Datum: underside of the foot, below the gripping face; x outward, jaws open.
- Carries a user's finger on a pneumatic gripper and slides 3.15 mm inward; 40,000 a year.
- Guide: T-slot 7.02 mm wide, 3.42 mm high, in anodised aluminium, ending at x 3.9. Above it a 3.4 mm gap runs up to 5.7 mm.
- Drive: a round lever nose, 3 mm across and 3.3 mm thick, at x 3.0; its top rises to 2.5 mm.
- The lever's other arm slopes up inward at 27.6° to a 2.4 mm nose at x −7.6, 2.3 mm up.
- The piston rod's head, 3.2 mm thick, reaches out to x −7.1 and up to 4.9 mm.
- A dust cover's roof lies 6.6 mm up, inward of x −6.9.
- Finger: two M3 screws along x, 7 mm apart, located across 7 mm.
- Loads: 39 N grip about 15 mm up; 60 N static sideways, 50 mm up.

The foot slides under a tipping load and the web is thin, so I use 420 stainless steel, hardened. Metal injection moulding forms the hollows, and only the guide and locating faces are ground.

- The foot runs 7.5 mm inward of the gripping face as a toe. This keeps about 11 mm in the guide when open.
- A 3 mm web passes the gap. Just under the post, the side load puts 60 × 44 / 10.5 = 251 MPa in it, modest for this steel once hardened.
- A blind pocket, 3.1 mm wide and 2.7 mm high, takes the lever nose with 0.1 mm of play.
- The toe is forked, 3.6 mm wide, to clear the rod head, and its hollow slopes at 22° along the lever's arm. A 0.9 mm lip roofs the fork and keeps dirt out.
- Pocket and fork lie between the two bearing strips, so they take almost nothing from the guide.
- The post is 7 × 7 mm with two 3.2 mm through holes.

The model, in CadQuery:

```python
"""Jaw. Origin under the gripping face. stock is left on the faces that are ground."""

import math
import cadquery as cq

HEIGHT = 66
JAW_STROKE = 3
OVERTRAVEL = 0.15
PIVOT_X = 12.3
NOSE_PLAY = 0.1  # of each lever nose in its seat; the noses stay as sintered and the jaw's pocket as moulded
JAW_TRAVEL = JAW_STROKE + OVERTRAVEL
SHORT_NOSE_D = 3
OPEN_GAP = 21.8
POST_W = 7
JAW_T = 7
JAW_EDGE = 0.3
FOOT_Z = 43.1
FLANGE_H = 3.4
FLANGE_EDGE = 0.2
GROOVE_H = 2.6
WEB_T = 3
WEB_R = 0.2
TOE_L = 7.5
FORK_W = 3.6
FORK_L = 2.2
FORK_SLOPE = 22  # degrees, along the back of the lever's arm
FORK_SLOPE_L = 5.4
DUST_LIP_T = 0.9  # roofs the fork
POCKET_H = 2.7
POCKET_R = 0.8
POCKET_EDGE = 0.3
FINGER_HOLE_D = 3.2  # for M3 finger screws
FINGER_HOLE_TOP = 4
FINGER_HOLE_PITCH = 7
JAW_H = HEIGHT - FOOT_Z
POCKET_W = SHORT_NOSE_D + NOSE_PLAY
POCKET_X = PIVOT_X + JAW_TRAVEL / 2 - OPEN_GAP / 2
FINGER_HOLE_Z = [JAW_H - FINGER_HOLE_TOP - k * FINGER_HOLE_PITCH for k in range(2)]


def jaw_hollows(below=1):
    """The fork of the toe and the pocket for the lever's nose. Both lie between the foot's two bearing strips."""
    tip, root, lip = -TOE_L - JAW_EDGE, FORK_L - TOE_L, FLANGE_H + GROOVE_H - DUST_LIP_T
    rise, heel = FORK_SLOPE_L * math.tan(math.radians(FORK_SLOPE)), root + FORK_SLOPE_L
    fork = (
        cq.Workplane("XZ")
        .polyline([(tip, -below), (heel, -below), (heel, 0), (root, rise), (root, lip), (tip, lip)])
        .close()
        .extrude(FORK_W / 2, both=True)
        .edges("|Y")
        .filter(lambda e: abs(e.Center().x - root) < JAW_EDGE)
        .fillet(POCKET_R)
    )
    half = [(POCKET_W / 2 + POCKET_EDGE, -below), (POCKET_W / 2 + POCKET_EDGE, 0), (POCKET_W / 2, POCKET_EDGE), (POCKET_W / 2, POCKET_H)]
    pocket = (
        cq.Workplane("XZ")
        .polyline([(POCKET_X + x, z) for x, z in half] + [(POCKET_X - x, z) for x, z in reversed(half)])
        .close()
        .extrude(FORK_W / 2, both=True)
        .faces(">Z")
        .edges("|Y")
        .fillet(POCKET_R)
    )
    return fork.union(pocket)


stock = 0

side, web, flange, neck = JAW_T / 2 + stock, WEB_T / 2, FLANGE_H + stock, FLANGE_H + GROOVE_H

# T-shaped foot and post
half = [(side, -stock), (side, flange), (web, flange), (web, neck), (side, neck), (side, JAW_H)]
jaw = (
    cq.Workplane("YZ", origin=(-TOE_L, 0, 0))
    .polyline(half + [(-y, z) for y, z in reversed(half)])
    .close()
    .extrude(TOE_L + POST_W)
)
jaw = (
    jaw.edges("|X")
    .filter(lambda e: abs(e.Center().y) > web + JAW_EDGE and e.Center().z < neck - JAW_EDGE)
    .chamfer(FLANGE_EDGE + 2 * stock)
)
jaw = (
    jaw.edges("|X")
    .filter(lambda e: abs(e.Center().y) > web + JAW_EDGE and e.Center().z > neck - JAW_EDGE)
    .chamfer(JAW_EDGE + stock)
)
jaw = jaw.cut(
    cq.Workplane("XY")
    .box(TOE_L, 2 * JAW_T, JAW_H, centered=(False, True, False))
    .translate((-TOE_L, 0, neck))
)

# Edges of both ends and of the gripping face
jaw = (
    jaw.edges("#X")
    .filter(lambda e: abs(e.Center().x) > JAW_EDGE or e.Center().z > neck + JAW_EDGE / 4)
    .chamfer(JAW_EDGE)
)
jaw = (
    jaw.edges("|X")
    .filter(lambda e: abs(e.Center().y) < web + WEB_R and e.Center().z < neck - JAW_EDGE)
    .fillet(WEB_R)
)
jaw = jaw.cut(jaw_hollows())

# Finger screw holes
jaw = jaw.cut(
    cq.Workplane("YZ")
    .pushPoints([(0, z) for z in FINGER_HOLE_Z])
    .circle(FINGER_HOLE_D / 2)
    .extrude(POST_W)
)

result = jaw
```
